A dust collector's sheet-steel housing hangs through a rig's roof, and this part holds it there. The housing is 380 × 330 mm outside with 7 mm corner radii, and the roof opening is 386 × 336 mm on the same centre. Above sits a flat lid with a 19 kg suction fan, which must seal. M6 bolts pass down through lid and roof into captive nuts at (208, −177), (208, 0), (208, 177) and (−208, 177) mm from the centre. The hanging weight is about 70 kg with dust, shaken by travel and drilling. Sixty a year.

The part has to spread a modest weight over the roof edge and give the lid a flat seat. Strength is no problem: 70 kg is 700 N round more than 1.4 m of edge. Flatness after welding matters more, so I use 6 mm S235 where the housing is thin sheet.

It is one laser-cut frame, 440 × 380 mm outside. That rests 27 mm on the roof at the ends and 22 mm along the sides. The frame has to slip over the housing's walls and be welded round them. A window of the housing's own 380 × 330 mm would have no clearance, so a folded housing that is even slightly oversize wouldn't enter. The window is therefore 382 × 332 mm with 8 mm corners, which leaves 1 mm a side for the weld to close.

There are five 6.6 mm holes, and four of them follow the roof's nuts. Their centres stand 12 mm or more from every edge. With those four alone one corner would have no bolt, and the seal there would depend on the stiffness of frame and lid. That is too little for a shaken lid that must seal, as the nearest bolts would be 354 and 416 mm away. So the fifth hole is at (−208, −177) mm. I ask the designers of the lid and the roof for the same 6.6 mm hole there, with an M6 nut under the roof like the others. With every corner held, frame and lid only have to bridge the 416 mm or less between bolts. The fan's casing overhangs that corner 18 mm above the lid, too low for a 25 mm bolt to go in from above. So this bolt must be put through the lid before the fan is fitted, and turned with an open-ended spanner. Lid, frame and roof take 15 mm of it, so with its tip on the nut the top of its 4 mm head stands 14 mm above the lid and clears the casing.

The model, in FreeCAD:

```python
"""Collector flange."""

import FreeCAD as App
import Part
from FreeCAD import Vector

CLEAR = {4: 4.5, 6: 6.6, 8: 9, 10: 11, 12: 13.5, 16: 17.5, 20: 22}  # ISO 273 medium
SKIN = 3


def both(size, centre=0):
    return centre - size, centre + size


WELL, WELL_FLANGE, WELL_PLATE = (380, 330), (440, 380), 6
WELL_BOLTS = [(208, -177), (208, 0), (208, 177), (-208, 177), (-208, -177)]  # the last lies under the fan's casing
WALL_GAP = 1  # on each side, so that the frame slips over the folded housing; the weld closes it


def rectangle(xs, ys, radius, height):
    """A block on z = 0 with its upright edges rounded."""
    block = Part.makeBox(xs[1] - xs[0], ys[1] - ys[0], height, Vector(xs[0], ys[0], 0))
    upright = [e for e in block.Edges if abs(e.CenterOfMass.z - height / 2) < 1e-6]
    return block.makeFillet(radius, upright)


windows = [rectangle(both(WELL[0] / 2 + WALL_GAP), both(WELL[1] / 2 + WALL_GAP), 4 + SKIN + WALL_GAP, WELL_PLATE)]
holes = [(CLEAR[6], WELL_BOLTS)]

plate = rectangle(both(WELL_FLANGE[0] / 2), both(WELL_FLANGE[1] / 2), 8, WELL_PLATE)
for window in windows:
    plate = plate.cut(window)
for d, points in holes:
    for x, y in points:
        plate = plate.cut(Part.makeCylinder(d / 2, WELL_PLATE, Vector(x, y, 0)))

result = plate
Part.show(result)
```
